A rangefinder head turns on top of this hollow stand, which plugs onto a drone's canopy. Datum, in mm: x and y from the scan axis, nose toward −y; z above the ground.

- Canopy recess, at its floor at z 61.6: x ±10.72, y −8.92 to 16.62, corner radius 5.1.
- A base plate, glued in, closes the foot: 18.5 wide, y −7.5 to 14.2, 1.2 thick. Above it a plug board, 16.6 x 4.8 at y 10.6, reaches z 68 with its screws.
- A gear 13.2 across turns inside, z 79.7 to 84.2. Its 6.0 neck leaves through the top and carries the head, whose underside is at z 87.6. A 7.0 collar at the neck's foot, top at z 85.9, catches under the stand's top and keeps the head from lifting off.
- An angle sensor, 10.6 across, with a tab 4.8 wide that reaches back to y 7.5, is fixed with its top at z 86.1.
- A stop ring, 13.2 across, turns on the gear, with its top at z 85. Its finger, radius 5.5 to 6.6, 16° wide, top z 85.95, rests toward the nose. Stop it after 130° each way, against 4 N.
- Hands pull the stand off with up to 20 N.
- 30,000 a year.

Everything that drives the head has to go in from below, so the stand is a shell open at its foot. It is injection moulded in PC-ABS with 1.2 mm walls, and painted.

The foot is 21.2 mm wide and fits the canopy's recess. The walls lean in to a top of 16.8 x 16.9 mm, just large enough round the gear. The back leans most, because the plug's board needs length only at the bottom.

The top is the bearing. A 6.2 mm hole guides the gear's neck, and a raised ring, 8 mm across and 0.22 mm high, carries the head, so that it rubs on a narrow ring and not on the whole roof. The angle sensor is glued under the top.

Two ribs beside the sensor meet the stop finger at either end of its 130°. The foot's rear edge is set in by 0.6 mm: the mould's gate is there, and its mark stays hidden in the recess. The wall is only 0.94 mm thick there.

CAD program (CadQuery, mm):

```python
"""Pedestal."""

import cadquery as cq

DRAFT = 1.0
GATE_ROOM = 0.7  # left free over a gate's vestige
TURRET_Z = 61.6
PEDESTAL_TOP = 87.3
PEDESTAL_FOOT, PEDESTAL_HEAD = (10.6, -8.8, 16.5), (8.4, -8.1, 8.8)  # half width, front and back from the axis
GEAR_Z = 79.7
GEAR_H = 3.4
GEAR_NECK = 6.0
RING_SWING = 130
STOP_RING = (9.6, 13.2, 0.8)
STOP_FINGER = (5.7, 8)
STOP_RING_Z = GEAR_Z + GEAR_H + 1.1


def peg(d, z0, z1):
    """A round boss or hole of diameter d on the axis."""
    return cq.Workplane("XY", origin=(0, 0, z0)).circle(d / 2).extrude(z1 - z0)


def sector(inner, outer, middle, half, z0, z1):
    """A piece of a ring, half degrees to each side of the middle."""
    return (
        cq.Workplane("XZ")
        .moveTo(inner, z0)
        .rect(outer - inner, z1 - z0, centered=False)
        .revolve(2 * half, (0, 0, 0), (0, 1, 0))
        .rotate((0, 0, 0), (0, 0, 1), middle - half)
    )


def pedestal_skin(wall=0.0):
    def level(z):
        part = (z - TURRET_Z) / (PEDESTAL_TOP - TURRET_Z)
        half, front, back = [a + (b - a) * part for a, b in zip(PEDESTAL_FOOT, PEDESTAL_HEAD)]
        plan = cq.Sketch().rect(2 * (half - wall), back - front - 2 * wall).vertices().fillet(5 - wall)
        return plan.moved(cq.Location((0, (front + back) / 2, z)))

    return cq.Workplane("XY").placeSketch(level(TURRET_Z - wall), level(PEDESTAL_TOP - wall)).loft(ruled=True)


def toe(back, foot):
    return (
        cq.Workplane("XY", origin=(0, 0, foot))
        .moveTo(-20, -20)
        .rect(40, 20 + PEDESTAL_FOOT[2] - back, centered=False)
        .extrude(PEDESTAL_TOP + 1 - foot, taper=DRAFT)
    )


pedestal = pedestal_skin().union(peg(GEAR_NECK + 2, PEDESTAL_TOP, PEDESTAL_TOP + 0.22))  # thrust ring
# The toe of the raked back is set in for the gate, deep in the canopy's recess
pedestal = pedestal.intersect(toe(GATE_ROOM - 0.1, TURRET_Z))
pedestal = pedestal.cut(pedestal_skin(1.2).intersect(toe(1.52, TURRET_Z - 1)))
pedestal = pedestal.cut(peg(GEAR_NECK + 0.2, PEDESTAL_TOP - 2, PEDESTAL_TOP + 1))
# Two ribs under the top stop the ring's finger
inner, half = STOP_FINGER
for way in (1, -1):
    rib = sector(inner, 12, way * (RING_SWING + half + 6.1) - 90, 6, STOP_RING_Z + STOP_RING[2] + 0.15, PEDESTAL_TOP - 0.6)
    pedestal = pedestal.union(rib.intersect(pedestal_skin(0.5)))

result = pedestal
```
